All the electronics of an underwater housing should slide out as one unit. Design their carrier; one a year.

Measure from the end cap's inner face, along the tube's axis. The bore is 194 mm and 590 mm is free between the caps. The cap takes two M5 screws at 40 mm to each side and 22 below the axis. A 12 mm disc at the far end rides in the bore and takes screws at the same two places.

To carry: three transceivers, 150 × 100 × 45 and 0.8 kg each; a converter 120 × 70 × 28; a modem 100 × 84 × 28; two boards, 130 × 110 and 110 × 90. The cased units have M4 screws at their corners, 7 mm in from both edges. The boards have M3 screws, 5 mm in, on standoffs of 4.2 mm diameter that are pressed into the carrier. Leads must pass from one face to the other. With the carrier itself, count on 5 kg at 5 g. Dry air inside.

Two faces of one shelf give room for everything: the transceivers in a row on top, the converter, modem and boards below. The shelf's upper face lies on the tube's axis, where the bore is widest. At 160 mm wide it leaves space past its edges for leads.

It is one piece of 6 mm aluminium 5052-H32, laser-cut and folded down 36 mm at each end. The folds carry the M5 holes for cap and disc. The length of 560 takes the three transceivers and both bends, and with the disc it leaves 18 mm free.

Simply supported, 245 N spread over 560 mm bends it by about 2.8 mm at 5 g, with 18 MPa. The thickness also gives the M4 screws 6 mm of thread, so no nuts are needed between the two layers. All holes are drilled after folding.

The part in FreeCAD (millimetres):

```python
"""Tray."""

import FreeCAD as App
import Part
from FreeCAD import Vector

TRAY_L, TRAY_W, TRAY_T, TRAY_BEND, TRAY_FLANGE, TRAY_SCREWS = 560, 160, 6, 9, 36, (40, -22)
MODULE_EAR = 14
TRANSCEIVER = (150, 100, 45)
TRANSCEIVERS_X = (140, 300, 460)
CONVERTER, CONVERTER_X, MODEM, MODEM_X = (120, 70, 28), 85, (100, 84, 28), 480
BOARD_EDGE = 5
STANDOFF_D = 4.2
POWER_BOARD, POWER_X, CONTROLLER, CONTROLLER_X = (130, 110), 225, (110, 90), 360
CLEAR = {3: 3.2, 4: 4.5, 5: 5.5, 6: 6.6, 8: 9, 10: 11, 12: 13}
SIDES = (1, -1)
DOWN = Vector(0, 0, -1)


def corners(length, width, centre=(0, 0)):
    return [(centre[0] + i * length / 2, centre[1] + j * width / 2) for i in SIDES for j in SIDES]


def bore(places, d, depth, way=DOWN):
    """Cylinders to cut as holes, that way from each place."""
    return [Part.makeCylinder(d / 2, depth, Vector(*q), way) for q in places]


def rounded(inset, radius):
    """A block as long as the tray less the inset at each end and the top, its top ends rounded."""
    block = Part.makeBox(TRAY_L - 2 * inset, TRAY_W, TRAY_FLANGE - inset, Vector(inset, -TRAY_W / 2, -TRAY_FLANGE))
    ends = [e for e in block.Edges if abs(e.CenterOfMass.y) < 0.01 and abs(e.CenterOfMass.z + inset) < 0.01]
    return block.makeFillet(radius, ends)


TRAY_HOLES = [(side * TRAY_SCREWS[0], TRAY_SCREWS[1]) for side in SIDES]


def module_holes(size, x=0):
    return corners(size[0] - MODULE_EAR, size[1] - MODULE_EAR, (x, 0))


def board_holes(size, x=0):
    return corners(size[0] - 2 * BOARD_EDGE, size[1] - 2 * BOARD_EDGE, (x, 0))


UPPER_TAPS = [q for x in TRANSCEIVERS_X for q in module_holes(TRANSCEIVER, x)]
LOWER_TAPS = module_holes(CONVERTER, CONVERTER_X) + module_holes(MODEM, MODEM_X)
STANDOFFS = board_holes(POWER_BOARD, POWER_X) + board_holes(CONTROLLER, CONTROLLER_X)

tray = rounded(0, TRAY_BEND + TRAY_T).cut(rounded(TRAY_T, TRAY_BEND))
holes = bore([(x, y, 0) for x, y in UPPER_TAPS + LOWER_TAPS], 4, TRAY_T)
holes += bore([(x, y, 0) for x, y in STANDOFFS], STANDOFF_D, TRAY_T)
holes += bore([(TRAY_L, y, z) for y, z in TRAY_HOLES], CLEAR[5], TRAY_L, Vector(-1, 0, 0))

result = tray.cut(holes)
Part.show(result)
```
